When a prosthetic hand has opened, a small switch must stop its motor. Your part turns with the fingers and works that switch.

It sits on a bronze sleeve, 6.96 mm in diameter, that swings from −9° (shut) to +32° (open). Angles count from the palm side, positive towards the fingertips, with the fingers at 0°. The switch's plunger is 1.6 mm wide. Its free tip is 7.65 mm from the axis, at −65°, and it moves outward along −55°. It may be pushed 0.7 mm, no more. The switch should click about 4° before full opening, and we need to adjust that on the finished hand, from its back.

Along the sleeve there are 5 mm between a finger and the frame, with the plunger's centre 2.1 mm from the finger. At +77° a strap turns along, 7.1 mm from the axis. Make 1,000 a year.

Switch points scatter from hand to hand, so the cam must turn on its sleeve and then be clamped. An M2 set screw does that. Its thread points to 190°, which is the back of the hand, and a 3 mm screw ends flush with the 6.5 mm radius.

That base radius passes the strap with 0.6 mm to spare and leaves the free plunger about 1 mm. The lobe rises to 8.25 mm over a nose of 2.5 mm radius. It points to −102° with the fingers at 0°, so it arrives at −70° at full opening and has then pushed the plunger about 0.5 mm. At its peak it would push about 0.67 mm. The 0.03 mm left is less than paint and milling can take up, so a badly set cam can bottom the switch. Set it with the fingers held 4° short of full opening: turn the lobe towards the plunger, the way the fingers open, stop at the click and clamp it there. From the click to full opening it then pushes only about 0.1 mm more.

A thickness of 4 mm covers the plunger and leaves 1 mm to the frame. The cam is milled from flat aluminium bar in two clampings and painted black outside its fits. The plunger's force is too small to ask for steel.

The part in build123d (millimetres):

```python
"""Switch cam. Set so that the limit switch clicks 4 degrees before full opening, and the controller runs on for a tenth of a second. Its peak comes within 0.03 mm of bottoming the plunger, so turn it only up to the click."""

import math
from build123d import *

ROUND = "round"  # marks a node of an outline that is the centre of a round end


def polar(radius, angle, centre=(0, 0)):
    return (centre[0] + radius * math.cos(math.radians(angle)), centre[1] + radius * math.sin(math.radians(angle)))


OPEN = 32
KNUCKLE_SLEEVE_D = 7
CAM_R, CAM_LOBE_R, CAM_NOSE_R, CAM_LOBE_AT, CAM_T = 6.5, 8.25, 2.5, -70 - OPEN, 4
CAM_SCREW_WAY = 190  # its set screw is reached from the back of the hand


def outline(*nodes):
    """A face, counter-clockwise through corners (x, y, fillet) and round ends (x, y, radius, ROUND)."""
    centres, radii = [Vector(n[:2]) for n in nodes], [n[2] if n[-1] == ROUND else 0 for n in nodes]
    sides, arcs = [], []
    for k, centre in enumerate(centres):
        run = centre - centres[k - 1]
        out = run.normalized().rotate(Axis.Z, -math.degrees(math.acos((radii[k - 1] - radii[k]) / run.length)))
        sides.append([centres[k - 1] + out * radii[k - 1], centre + out * radii[k]])
    ways = [(b - a).normalized() for a, b in sides]
    for k, node in enumerate(nodes):
        after = (k + 1) % len(nodes)
        back = 0 if radii[k] else node[2] * math.tan(math.radians(ways[k].get_angle(ways[after])) / 2)
        sides[k][1] -= ways[k] * back
        sides[after][0] += ways[after] * back
        if node[2]:
            arcs.append(Edge.make_tangent_arc(sides[k][1], ways[k], sides[after][0]))
    face = Face(Wire([*arcs, *(Edge.make_line(a, b) for a, b in sides)]))
    return face if face.normal_at().Z > 0 else -face


def bores(d, places, low, high, plane=Plane.XY):
    with BuildPart() as tools:
        with BuildSketch(plane.offset(low)):
            with Locations(*places):
                Circle(d / 2)
        extrude(amount=high - low)
    return tools.part


def cam_face():
    return outline((0, 0, CAM_R, ROUND), (*polar(CAM_LOBE_R - CAM_NOSE_R, CAM_LOBE_AT), CAM_NOSE_R, ROUND))


with BuildPart() as cam:
    extrude(cam_face(), CAM_T)
    add(bores(KNUCKLE_SLEEVE_D, [(0, 0)], 0, CAM_T), mode=Mode.SUBTRACT)
    add(bores(2, [(0, CAM_T / 2)], 0, CAM_LOBE_R, Plane.YZ).rotate(Axis.Z, CAM_SCREW_WAY), mode=Mode.SUBTRACT)  # M2

result = cam.part
```
